- First gear of a servo's reduction, fixed on the motor's shaft for good.
- Datum: the motor's mounting face, heights upward.
- Shaft: 1.5 mm, ending at 3.8 mm. It is knurled to 1.56 mm from 1.5 to 3.5 mm, and its rear end is open for a press's anvil.
- Mating wheel: 50 teeth, module 0.3, 20°, profile shift −0.4, centres 9.0 mm, teeth from 2.65 to 3.65 mm.
- Room: a round space 4.8 mm across, from 0.8 to 4.1 mm.
- Load: 11 mN m at stall; up to 24,800 rpm, both ways, greased.
- Quantity: 10,000 a year.

With 9.0 mm centres, module 0.3 and a 50-tooth wheel, this pinion has 10 teeth. That few would be undercut, so I shift the profile by +0.4, which matches the wheel's −0.4.

The root circle is then 2.49 mm and leaves a 0.5 mm wall round the 1.5 mm bore. The tooth force is 11 mN m / 1.5 mm = 7.3 N, about 90 MPa at the root over the wheel's 1 mm face.

It is turned, drilled and hobbed from quenched and tempered 42CrMo4. I don't harden it further, because the shaft's knurl has to bite into the bore. A length of 2.5 mm covers the whole 2 mm knurl, and a lead-in starts it straight on the shaft.

The part in CadQuery (millimetres):

```python
"""Motor pinion; z = 0 is its lower end, which sits 1.4 mm above the motor's mounting face."""

import math
import cadquery as cq

LEAD_IN = 0.3
MOTOR_PINION = (0.3, 10, 0.4, 0.02)
PRESSURE_ANGLE = 20
MOTOR_PINION_L = 2.5
MOTOR_SHAFT_D = 1.5


def tip_d(gear):
    module, teeth, shift, _ = gear
    return module * (teeth + 2 + 2 * shift)


def root_d(gear):
    module, teeth, shift, _ = gear
    return module * (teeth - 2.5 + 2 * shift)


def flank(gear, top_d):
    """One involute flank from the root up to top_d, as (radius, half the tooth's angle)."""
    module, teeth, shift, thinned = gear
    alpha = math.radians(PRESSURE_ANGLE)
    base_r, root_r = module * teeth / 2 * math.cos(alpha), root_d(gear) / 2
    at_pitch = (math.pi / 2 + 2 * shift * math.tan(alpha) - thinned / module) / teeth
    points = []
    for share in (0, 0.25, 0.6, 1):
        r = root_r + share * (top_d / 2 - root_r)
        roll = math.acos(min(base_r / r, 1))
        points.append((r, at_pitch + math.tan(alpha) - alpha - math.tan(roll) + roll))
    return points


def toothed(gear):
    """The outline of a spur gear, with a tooth on +x."""
    side, step = flank(gear, tip_d(gear)), 2 * math.pi / gear[1]
    polar = lambda r, a: (r * math.cos(a), r * math.sin(a))
    root_r, root_half = side[0]
    outline = cq.Workplane("XY").moveTo(*polar(root_r, -root_half))
    for a in (k * step for k in range(gear[1])):
        rising = [polar(r, a - half) for r, half in side]
        falling = [polar(r, a + half) for r, half in reversed(side)]
        outline = (
            outline.spline(rising[1:], includeCurrent=True)
            .threePointArc(polar(side[-1][0], a), falling[0])
            .spline(falling[1:], includeCurrent=True)
            .threePointArc(polar(root_r, a + step / 2), polar(root_r, a + step - root_half))
        )
    return outline.close()


def pinion(gear, length, bore):
    """A bored pinion."""
    return (
        toothed(gear)
        .extrude(length)
        .faces("<Z")
        .workplane()
        .cskHole(bore, bore + 2 * LEAD_IN, 90)
    )


result = pinion(MOTOR_PINION, MOTOR_PINION_L, MOTOR_SHAFT_D)
```
